Datum: the jamb's face, the front plane of the gateway, and the sill.

- The part holds the free edge of a steel gate shut if an arc puts 0.1 bar behind it. The gate is 824 x 1178, hinged at its far edge.
- The gate's free edge is 3 from the jamb, from 4 to 1181.5 above the sill. Its rim ends 7 behind the front plane, and the gap must be covered.
- A locking bar on the gate has four teeth, 24 high, centred 112, 442, 772 and 1102 above the sill. They reach to 15 from the jamb, with their front faces 17.5 behind the front plane. The bar lifts 49.5 to unlock.
- At the same heights the gate carries blocks that begin 34.5 from the jamb.
- The jamb carries the part, indoors.
- 150 a year.

The gate sees 0.824 x 1.178 m x 10 kPa = 9.7 kN. Half goes to the free edge, so each of the four teeth passes on 1.2 kN.

One comb does both jobs. Its back is 12 wide, covers the 3 mm gap and gives the gate 9 mm to shut on. Four lugs reach out to 30 from the jamb. The bar's teeth lap them by 15, and the gate's blocks clear them by 4.5. Each lug is 24 high, so the 49.5 lift frees the teeth.

The comb is laser cut from 10 mm S235 plate. That thickness nearly fills the 10.5 between gate rim and teeth, so the gate has 0.5 of play. With the load 22.5 from the jamb, a 24 wide strip alone would see 1200 x 22.5 / 400 = 68 MPa.

The model, in build123d:

```python
"""Gate keeper."""

from functools import cache
from build123d import *

PLATE = 3
BASE_H = 60
HEADER_H, LINTEL = 30, 30
FLOOR = BASE_H + PLATE
END_GAP = 4
STOP_T = 3
CATCH_L = 28
CATCH_SPARE = 1
CATCH_TRAVEL = 10.5
SILL = FLOOR + HEADER_H
TEETH_Z = (205, 535, 865, 1195)
TOOTH_H = 24
COMB = (12, 30)
COMB_T = 10
DECK_T = 6
CHANNEL = (60, 30, 4)
FUSE_TOP_Z = 1230
TALL_POST_L = CATCH_SPARE + CATCH_L + CATCH_TRAVEL
DECK_Z = FUSE_TOP_Z + CHANNEL[0] / 2 + TALL_POST_L
GATE_TOP = DECK_Z + DECK_T - LINTEL + STOP_T


def block(xs, ys, zs, mode=Mode.ADD):
    with Locations((sum(xs) / 2, sum(ys) / 2, sum(zs) / 2)):
        Box(*(abs(b - a) for a, b in (xs, ys, zs)), mode=mode)


def teeth(across, t):
    """One rounded tooth at each locking point of the gate."""
    with BuildSketch() as row, Locations(*[(sum(across) / 2, z) for z in TEETH_Z]):
        RectangleRounded(across[1] - across[0], TOOTH_H, PLATE)
    extrude(row.sketch, amount=t)


@cache
def make_gate_keeper():
    """Welded up the jamb. The gate shuts on its back, which covers the gap; each lug takes 1.2 kN at 0.1 bar.
    X runs out from the jamb's face and Y up from 93 below the sill; Z = 0 is the rear face, 17 behind the front plane, and Z points to the front."""
    with BuildPart() as part:
        block((0, COMB[0]), (SILL + END_GAP, GATE_TOP - END_GAP), (0, COMB_T))
        teeth((0, COMB[1]), COMB_T)
    return part.part


result = make_gate_keeper()
```
